With one finger, under 15 N, a seated sewer swings this lever 70° to throw a 5 mm leather belt off a wheel 14 mm wide. It turns on a shoulder screw, 6.85 mm thick and 10.7 mm long under an 11 × 3.5 mm head, standing on a flat face. From the pivot, the belt passes 22 to 40 mm behind and 7 mm inboard, and must move at least 10 mm outboard. A torsion coil lies round the pivot, up to 5.8 mm above the face; wound down, it is 12.9 mm wide inside. Its free leg, 5.2 mm above the face, needs a hold about 19 mm inboard, and it returns the lever with up to 120 N mm. A fixed lip, 12 mm high from the face, its back 2.5 mm forward of the pivot and its side 14.5 mm inboard, stops the lever at both ends. Dry room; 20,000 a year.

Eye, grip, stop lobe and hub lie round one pivot in one plane, which makes a simple sand casting in iron, 5 mm thick at the eye.

The eye is a slot 9.5 mm wide and 27.5 mm long, in which the belt can slide as the lever swings. Its near end carries the belt about 23 mm outboard, well past the wheel's edge. The curled grip ends some 25 mm from the pivot, where the spring asks for 120 / 25 = about 5 N.

The lobe rests against the back of the lip, and a 6 mm peg under it holds the spring's leg. The coil sits round an 11.5 mm spigot. That is 1.4 mm less than the wound-down coil, so the spigot can stay as cast.

Only the hub is machined: faced, reamed to 7 mm and counterbored for the screw's head. It leaves 0.4 mm of end play under the head, so the lever stays free.

The model, in CadQuery:

```python
"""Belt shifter. The origin is on the pivot's axis, on top of the hub, 14 mm above the flat face; x runs to the back, y inboard."""

import math
import cadquery as cq

STOCK = 1.5  # on cast faces that are machined
LEG_DRAFT = 2
BAR_DRAFT = 7
STOP_X = (-12, -2.5)
LEVER_Z, LEVER_T, LEVER_HUB, SPIGOT_D, SHIFTER_H = -3.5, 5, 20, 11.5, 14  # the spigot stays as cast and leaves the coil room to wind down
EYE_ENDS, EYE_W, EYE_RIM = [(22, 8), (40, 7)], 9.5, 4  # the eye's near end carries the belt 23 out of the groove's plane
GRIP, GRIP_W = [(-5, 3), (-14, -6), (-16, -20)], 6.5
LOBE_L, LOBE_W = 19, 11
PEG_D, PEG_L = 6, 8  # under the lobe, for the spring
PIVOT_HEAD = (11, 3.5)
PIVOT_SINK = 11.6
SHIFTER_BORE = 7


def bar(start, end, width, height, angle):
    """A bar with round ends, raised from the parting with draft."""
    dx, dy = end[0] - start[0], end[1] - start[1]
    return (
        cq.Workplane("XY")
        .center((start[0] + end[0]) / 2, (start[1] + end[1]) / 2)
        .slot2D(math.hypot(dx, dy) + width, width, math.degrees(math.atan2(dy, dx)))
        .extrude(height, taper=angle)
    )


def parted(upper, edge):
    """The upper half with rounded edges, and the same to the other side of the parting."""
    return (
        upper.faces(">Z").edges().fillet(edge)
        .mirror("XY", union=True)
        .translate((0, 0, LEVER_Z))
    )


PEG_AT = (STOP_X[1] + LOBE_W / 2, LOBE_L)

# eye
eye_width = EYE_W + 2 * EYE_RIM
eye = parted(
    bar(*EYE_ENDS, eye_width, LEVER_T / 2, BAR_DRAFT)
    .union(bar((LEVER_HUB / 3, 0), EYE_ENDS[0], eye_width, LEVER_T / 2, BAR_DRAFT))
    .cut(bar(*EYE_ENDS, EYE_W, LEVER_T / 2, -BAR_DRAFT)),
    1.5,
)

# grip
grip = parted(
    cq.Workplane("XY")
    .moveTo(*GRIP[0])
    .threePointArc(*GRIP[1:])
    .wire()
    .offset2D(GRIP_W / 2)
    .extrude(LEVER_T / 2 + 0.5, taper=BAR_DRAFT),
    2.2,
)

# lobe and its peg
lobe = parted(bar((PEG_AT[0], 0), PEG_AT, LOBE_W, LEVER_T / 2 + 0.3, BAR_DRAFT), 1.5)
peg = (
    cq.Workplane("XY")
    .center(*PEG_AT)
    .circle(PEG_D / 2)
    .extrude(PEG_L, taper=LEG_DRAFT)
    .faces(">Z").edges().fillet(1)
    .mirror("XY")
    .translate((0, 0, LEVER_Z))
)

# hub and spigot, cast with stock and faced at both ends
hub, spigot, end = LEVER_HUB / 2, SPIGOT_D / 2, 0.2 - SHIFTER_H - STOCK
pivot = (
    cq.Workplane("XZ")
    .polyline([
        (0, STOCK),
        (hub - 0.6, STOCK),
        (hub, LEVER_Z),
        (hub - 0.4, LEVER_Z - 4),
        (spigot, LEVER_Z - 4),
        (spigot - 0.3, end),
        (0, end),
    ])
    .close()
    .revolve(360, (0, 0, 0), (0, 1, 0))
    .edges()
    .filter(lambda e: abs(e.Center().z - (LEVER_Z - 4)) < 1e-3)
    .fillet(1)
    .intersect(cq.Workplane("XY").circle(LEVER_HUB).extrude(0.2 - SHIFTER_H))
)

lever = pivot.union(eye).union(grip).union(lobe).union(peg)

result = (
    lever.faces(">Z")
    .workplane(origin=(0, 0, 0))
    .cboreHole(SHIFTER_BORE, PIVOT_SINK, PIVOT_HEAD[1])
)
```
